Design the side cover over the cables of a robot's wrist. It closes a cast housing, and comes off whenever a plug has to be reached.

Datum: the pitch axis, on the housing's flat rim; x points to the tool, z up. The housing's outline is an arc of 42 mm radius about the axis, with tangents running back to corners at x = -154, z = ±53. A gasket lies on the rim, 0.8 mm thick when squeezed. Plugs and wires stand up to 7 mm above the rim. Four M4 screws hold the housing itself: their heads, 7 mm across and 4 high, stand on the rim at (-144, ±47) and (-68, ±41). They should stay reachable with the cover on.

The wrist goes through a narrow door slot, which leaves 21 mm above the rim. The wires carry 200 V and flex, so metal here must be earthed. 2,000 are needed a year; dust must stay out.

The cover is a shallow tray about 195 × 105 mm. Die casting in A380 gives its 2.5 mm walls and rounded edges in one shot, and the metal stands up to knocks at the door slot.

Its crown is 12 mm above the housing's rim, well inside the 21 mm. Inside, 9.5 mm are free above the rim, enough for the plugs and wires. The 7 mm rounding along the outer edge lets it glide past an edge it touches.

Four open notches, 8 mm wide, go round the heads of the housing's screws. The wall follows each notch, so the cables stay enclosed and the housing can be tightened with the cover on.

The cover has four M3 screws of its own, at (-79.5, ±42.5) and (27, ±27), in walled notches with 3 mm of metal under the heads. Under one of them a serrated washer cuts through the paint to earth the cover.

The model, in FreeCAD:

```python
"""Wrist cable cover. The origin is on the pitch axis, 44 mm inside the housing's rim: the rim lies at y = -44, and the cover rises from it toward -y."""

import math
import FreeCAD as App
import Part
from FreeCAD import Vector

FOREARM_L = 451
COVER_WALL, LUG_T = 2.5, 3  # LUG_T: cover metal under a screw head
GASKET_T = 0.8
CLEAR = {2.5: 2.9, 3: 3.4, 4: 4.5, 5: 5.5, 6: 6.6, 8: 9, 10: 11, 12: 13.5}  # ISO 273 medium
HEAD_D = {2.5: 4.5, 3: 5.5, 4: 7, 5: 8.5, 6: 10, 8: 13, 10: 16}  # ISO 4762


def polar(r, angle, centre=(0, 0)):
    return centre[0] + r * math.cos(math.radians(angle)), centre[1] + r * math.sin(math.radians(angle))


def mirrored_v(notches):
    return [*notches, *((u, -v, -way) for u, v, way in notches if v)]


FORK_START = 297
FORK_BACK, FORK_HALF_H, NOSE_R = FORK_START - FOREARM_L, 53, 42
FORK_PART = 44
FORK_CROWN = 56
FORK_COVER_SCREWS = mirrored_v([(-79.5, 42.5, 90), (27, 27, 45)])
FORK_RIM_SCREWS = mirrored_v([(-144, 47, 135), (-68, 41, 90)])


def outline(circles, level, inset=0):
    """The wire of arcs and tangents that run anticlockwise round circles (u, v, r), with u along x and v along z."""
    circles = [(Vector(u, level, v), r - inset) for u, v, r in circles]
    normals = []
    for (a, ra), (b, rb) in zip(circles, circles[1:] + circles[:1]):
        normals.append(math.atan2(b.z - a.z, b.x - a.x) - math.acos((ra - rb) / (b - a).Length))
    edges = []
    for k, (centre, r) in enumerate(circles):
        come, go = normals[k - 1], normals[k]
        turn = (go - come) % math.tau
        rays = [Vector(math.cos(a), 0, math.sin(a)) for a in (come, come + turn / 2, go)]
        after, r_after = circles[(k + 1) % len(circles)]
        edges.append(Part.Arc(*(centre + ray * r for ray in rays)).toShape())
        edges.append(Part.LineSegment(centre + rays[2] * r, after + rays[2] * r_after).toShape())
    return Part.Wire(edges)


def prism(circles, start, end, draft):
    """An outline drawn from one level to another, narrowing by its draft angle."""
    inset = abs(end - start) * math.tan(math.radians(draft))
    return Part.makeLoft([outline(circles, start), outline(circles, end, inset)], True, True)


def notches(screws, width, start, end, draft=2):
    """Recesses for screw heads that widen from their seat: U-shaped and open toward the rim."""
    return [prism([(u, v, width / 2), (*polar(16, way, (u, v)), width / 2 + 0.5)], start, end, -draft)
            for u, v, way in screws]


def shell_with_notches(skin, room, screws, screw, rim, crown, wall=COVER_WALL, lug=LUG_T):
    """A cover: its skin less its room, with a walled notch for each screw."""
    width = HEAD_D[screw] + 1.5
    hollow = room.cut(notches(screws, width + 2 * wall, rim + 2, crown - 3))
    return skin.cut(hollow).cut(notches(screws, width, rim - lug, crown - 3))


def fork_outline(back=FORK_BACK, r=5):
    return [(0, 0, NOSE_R), (back + r, FORK_HALF_H - r, r), (back + r, r - FORK_HALF_H, r)]


def fork_cover_body(inset, start):
    body = Part.makeLoft([outline(fork_outline(r=9), -y, inset + 0.3 + (y - FORK_PART) * 0.12)
                          for y in (start, FORK_CROWN - inset)], True, True)
    crown = min(body.Faces, key=lambda f: f.CenterOfMass.y)
    body = body.makeFillet(7 - inset, crown.Edges)
    return body.cut(notches(FORK_RIM_SCREWS, 8 + 2 * inset, 2 - FORK_PART, -FORK_CROWN - 2))


def fork_cover_shell():
    rim = FORK_PART + GASKET_T
    return shell_with_notches(fork_cover_body(0, rim), fork_cover_body(COVER_WALL, rim - 1),
                              FORK_COVER_SCREWS, 3, -rim, -FORK_CROWN)


def cover_holes(screws, screw, rim, lug=LUG_T):
    return [Part.makeCylinder(CLEAR[screw] / 2, lug + 2, Vector(u, rim - lug - 1, v), Vector(0, 1, 0))
            for u, v, way in screws]


def make_wrist_cable_cover():
    cover = fork_cover_shell().cut(cover_holes(FORK_COVER_SCREWS, 3, -FORK_PART - GASKET_T))
    return cover.removeSplitter()


result = make_wrist_cable_cover()
Part.show(result)
```
